Job: a landing foot under each motor of an 87 g drone. One design should serve all four corners, so 2,000,000 a year.

The datum is the flat underside of the motor pod, 11.6 mm in diameter. A round socket opens in it, 8.7 mm across and 3.6 mm deep. The belly hangs 3.1 mm below the datum and must stay at least 5 mm off the floor.

Two motor leads, each 0.7 mm thick, come down from the motor into the socket. They leave it toward the body, one above the other, 0.8 and 1.6 mm above the datum. At the socket's wall they run about 2.7 mm off the centre line, to one side at two corners and to the other side at the other two. They must not be pinched.

The aircraft may land on one foot first, on hard floors. The foot must stay on in handling, yet go on by hand.

Hard floors and one-footed landings ask for something soft, so the foot is TPE. At 9.4 mm tall it holds the belly 6.3 mm off the floor.

A spigot 2.8 mm high plugs into the pod. It is 8.9 mm across in an 8.7 mm socket, and a ring near its top adds 0.12 mm all round. The rubbery wall squeezes in by hand and then grips, with no glue or screw. The same stretch lets the ring leave the injection mould without a slide.

The spigot is hollow, 6.6 mm inside, so the leads can turn within it. Two slots, each 1.3 mm wide, let them out toward the body. Any corner uses only one, but the pair makes the part symmetrical and fit for all four.

The hollow runs down to a 1.8 mm sole, where the gate sits. The outside tapers from 11.6 to 9.2 mm and carries two flats and two grooves.

The model, in build123d:

```python
"""Foot: it stands on z = 0, the pod's underside (the datum) is at z = POD_Z, and x points away from the body."""

import functools
from build123d import *

POD_Z = 9.4
SOCKET_D = 8.7
FOOT_TOP_R, FOOT_R, FOOT_ROUND = 5.8, 4.6, 0.8
FOOT_FLAT_AIM, FOOT_FLAT_R = 54, (3.9, 5.2)
FOOT_GROOVE_AIM, FOOT_GROOVE, FOOT_GROOVE_R, FOOT_GROOVE_TOP = 145, 1.8, 4.3, 7.5
SPIGOT_HIGH, SPIGOT_RING, FOOT_ROOM_D, FOOT_SOLE, SPIGOT_SLOT = 2.8, 0.12, 6.6, 1.8, (2, 3.3)


def outline(points, plane=Plane.XY, radius=0):
    """A polygon on a plane; a third number rounds that corner, radius rounds them all."""
    anticlockwise = sum(a[0] * b[1] - a[1] * b[0] for a, b in zip(points, [*points[1:], points[0]])) > 0
    with BuildSketch(plane) as sketch:
        with BuildLine():
            Polyline([p[:2] for p in points][::1 if anticlockwise else -1], close=True)
        make_face()
        for p in points:
            if r := (p[2] if len(p) > 2 else radius):
                fillet(sketch.vertices().sort_by_distance((*p[:2], 0))[0], r)
    return sketch.sketch


def box_between(xs, ys, zs):
    with BuildPart() as box:
        with Locations((min(xs), min(ys), min(zs))):
            Box(*(abs(b - a) for a, b in (xs, ys, zs)), align=Align.MIN)
    return box.part


@functools.cache
def make_foot():
    spigot, room, top = SOCKET_D / 2 + 0.1, FOOT_ROOM_D / 2, POD_Z + SPIGOT_HIGH
    with BuildPart() as foot:
        revolve(outline([(0, 0, 0), (FOOT_R, 0, FOOT_ROUND), (FOOT_TOP_R, POD_Z, 0), (spigot, POD_Z, 0), (spigot, top - 1.4, 0), (spigot + SPIGOT_RING, top - 1.1, 0), (spigot - 0.3, top, 0), (room, top, 0),
                         (room - 0.9, FOOT_SOLE, 1), (0, FOOT_SOLE, 0)], Plane.XZ), Axis.Z)
        # Two flats outboard and two grooves inboard
        for turn in (1, -1):
            extrude(outline([(FOOT_FLAT_R[0], 0), (8, 0), (8, POD_Z), (FOOT_FLAT_R[1], POD_Z)], Plane.XZ.rotated((0, 0, turn * FOOT_FLAT_AIM))), 6, both=True, mode=Mode.SUBTRACT)
            extrude(outline([(FOOT_GROOVE_R - 0.4, 0), (8, 0), (8, FOOT_GROOVE_TOP), (FOOT_GROOVE_R + 0.7, FOOT_GROOVE_TOP)], Plane.XZ.rotated((0, 0, turn * FOOT_GROOVE_AIM))),
                    FOOT_GROOVE / 2, both=True, mode=Mode.SUBTRACT)
        # Two slots in the spigot for the leads
        add([box_between((-6, 0), [v * side for v in SPIGOT_SLOT], (POD_Z, top)) for side in (1, -1)], mode=Mode.SUBTRACT)
    return foot.part


result = make_foot()
```
